A furnace chamber designed for 2,000 °C has two layers of insulation in a bent steel casing, and this is the outer layer of its roof. From the chamber's axis and front edge, it fits between a foil 198.4 mm up and the casing's sheet 228.4 mm up, is 430 mm long at most, between end boards that both layers meet in one plane at front and rear, and lies over the upper edges of the outer side boards, which end 198.4 mm up; the casing is 456.8 mm wide inside with bends of 2 mm inside radius, and the inner layer's own corner joints are 168 mm up. Two M8 bolts pass on the centre line at 110 and 330 mm, and two fixed 8 mm thermocouple sheaths at 166 and 260 mm, past which the hot casing carries the board about 2 mm rearward; it works in vacuum or inert gas, and 20 are needed a year.

I make this layer from rigid graphite felt board, 0.2 g/cm³, routed to 456.8 x 430 x 30 mm. At that density it weighs 1.2 kg, little for two bolts to hold up.

It spans the full inside width of the casing and covers the side boards' upper edges. The outer joints then lie 198.4 mm above the axis and the inner ones 168 mm, so along the sides no open joint runs straight from the chamber to the steel. At the front and rear both layers end in one plane, and those joints do run straight out; the board's ends must be cut square and lie close against the end boards.

The two side edges of the cold face have a 2 mm chamfer. A square edge would ride on the casing's 2 mm bends and hold the board off the sheet.

Two holes of 8.5 mm take the M8 bolts. The sheath holes are 14 mm, 3 mm clear all round, because the board moves about 2 mm with the hot casing while the sheaths stay with the vessel; a close hole would push them sideways.

CAD program (CadQuery, mm):

```python
"""Outer roof felt.

Its hot face is on z = 0, 198.4 above the chamber's axis, and its front edge on y = 0.
The named y values count from the furnace's front; the chamber's front edge is at ZONE_Y.
"""

import cadquery as cq

BEND_R = 2
PORT_BORE = 14
THERMOCOUPLE_Y = (326, 420)
ZONE_Y = 160
ZONE_LENGTH = 430
ZONE_HALF = 165
FELT = 30
LINER = 3
FOIL = 0.4
INNER_HALF = ZONE_HALF + LINER                  # the inner felt's hot face, from the axis; OUTER_HALF is this board's
OUTER_HALF = INNER_HALF + FELT + FOIL
CASING_HALF = OUTER_HALF + FELT                 # inside the sheet
FELT_HOLE = 8.5
FELT_BOLT_Y = (270, 490)
SHEATH_HOLE = PORT_BORE

result = (
    cq.Workplane("XY")
    .box(2 * CASING_HALF, ZONE_LENGTH, FELT, centered=(True, False, False))
    .edges("|Y and >Z")
    .chamfer(BEND_R)
    .faces(">Z")
    .workplane(origin=(0, 0, 0))
    .pushPoints([(0, y - ZONE_Y) for y in FELT_BOLT_Y])
    .hole(FELT_HOLE)
    .faces(">Z")
    .workplane(origin=(0, 0, 0))
    .pushPoints([(0, y - ZONE_Y) for y in THERMOCOUPLE_Y])
    .hole(SHEATH_HOLE)
)
```
